This shaft carries torque from a central motor to a belt pulley at the side of a gantry machine. Distances run inward from the outboard face of the outer bearing. That 608 bearing takes 0 to 7 mm, a loose spacer ring follows to 8.5, and the pulley with its hub reaches 34.5, with a set screw at 30.5. A second 608 bearing sits from 178.1 to 185.1 and needs a stop on its outboard side. A coupling begins at 209.1, with its set screw at 215.1; the motor's shaft ends at 225.1 inside it. All bores are 8 mm. Outboard, 20 mm is free.

Torque peaks at 2.7 N·m if one side takes everything, belt pull is 300 N and speed 333 rpm. Twist may cost 0.1 mm at the pulley's 14.3 mm radius. Yearly need: 300.

Twist governs here. At 8 mm diameter all the way, 2.7 N·m would wind the shaft up by 0.23 mm at the belt. Leaving the middle at 12.7 mm brings this down to about 0.08 mm, most of it in the thin inner end.

So I start from 12.7 mm bright bar in 303, which cuts freely, and turn only the ends. The step at 34.5 mm locates the pulley's hub. Before the inner bearing a short shoulder of 11.5 mm touches only the inner ring; the full bar would come too near the outer one.

Bearing seats are 8.004 mm for a light press. The coupling end is 7.98 mm and slides in, stopping 2 mm short of the motor's shaft. A flat 0.5 mm deep under each set screw keeps burrs off the fit. Belt pull bends the 8 mm section to 3,870/50.3 = 77 MPa, which 303 bears.

The part in FreeCAD (millimetres):

```python
"""Half shaft. Its outer bearing stops on the spacer beside the pulley, the inner one on the shoulder.
z runs inward from the shaft's outboard end, which lies 7.9 mm outboard of the outer bearing's outboard face."""

import FreeCAD as App
import Part
from FreeCAD import Vector

LEAD_IN = 0.5
SHAFT_PRESS = 0.004
SHAFT_PLAY = 0.02
P1_2 = 12.7
PULLEY_WIDTH = 18
IDLER_COLLAR = 1.5
BELT_OFFSET = IDLER_COLLAR + PULLEY_WIDTH / 2
SHAFT_D = 8
FLAT = 0.5
BED_X = 12
BED_WIDTH = 76.2
BED_SIDE = BED_X + BED_WIDTH
Y_BELT_X = BED_SIDE + P1_2 + BELT_OFFSET
HALF_SHAFT_X = (86, 317)
HALF_SHAFT_D = 12.7
SHAFT_BLOCK_X = 272
SHAFT_SHOULDER = (11.5, 2)
HALF_SHAFT_ENDS = (Y_BELT_X + PULLEY_WIDTH / 2 + 8 - HALF_SHAFT_X[0], HALF_SHAFT_X[1] - SHAFT_BLOCK_X + SHAFT_SHOULDER[1])


def turned(*points):
    """A body of revolution about z through these (diameter, z) corners."""
    corners = [Vector(d / 2, 0, z) for d, z in points]
    section = Part.Face(Part.makePolygon(corners + corners[:1]))
    return section.revolve(Vector(0, 0, 0), Vector(0, 0, 1), 360)


def flat(d, z0, z1, depth=FLAT):
    return Part.makeBox(d / 2 + depth, d, z1 - z0, Vector(d / 2 - depth, -d / 2, z0))


length = HALF_SHAFT_X[1] - HALF_SHAFT_X[0]
journal, neck, stub = HALF_SHAFT_ENDS[0], length - HALF_SHAFT_ENDS[1], SHAFT_BLOCK_X - HALF_SHAFT_X[0]
tight, free, shoulder = SHAFT_D + SHAFT_PRESS, SHAFT_D - SHAFT_PLAY, SHAFT_SHOULDER[0]

part = turned((0, 0), (tight - 2 * LEAD_IN, 0), (tight, LEAD_IN), (tight, journal), (HALF_SHAFT_D, journal), (HALF_SHAFT_D, neck), (shoulder, neck),
              (shoulder, stub), (tight, stub), (tight, stub + 8), (free, stub + 9), (free, length - LEAD_IN), (free - 2 * LEAD_IN, length), (0, length))
part = part.cut(flat(SHAFT_D, journal - 8, journal - 1))
part = part.cut(flat(SHAFT_D, length - 13, length - 6))

result = part
Part.show(result)
```
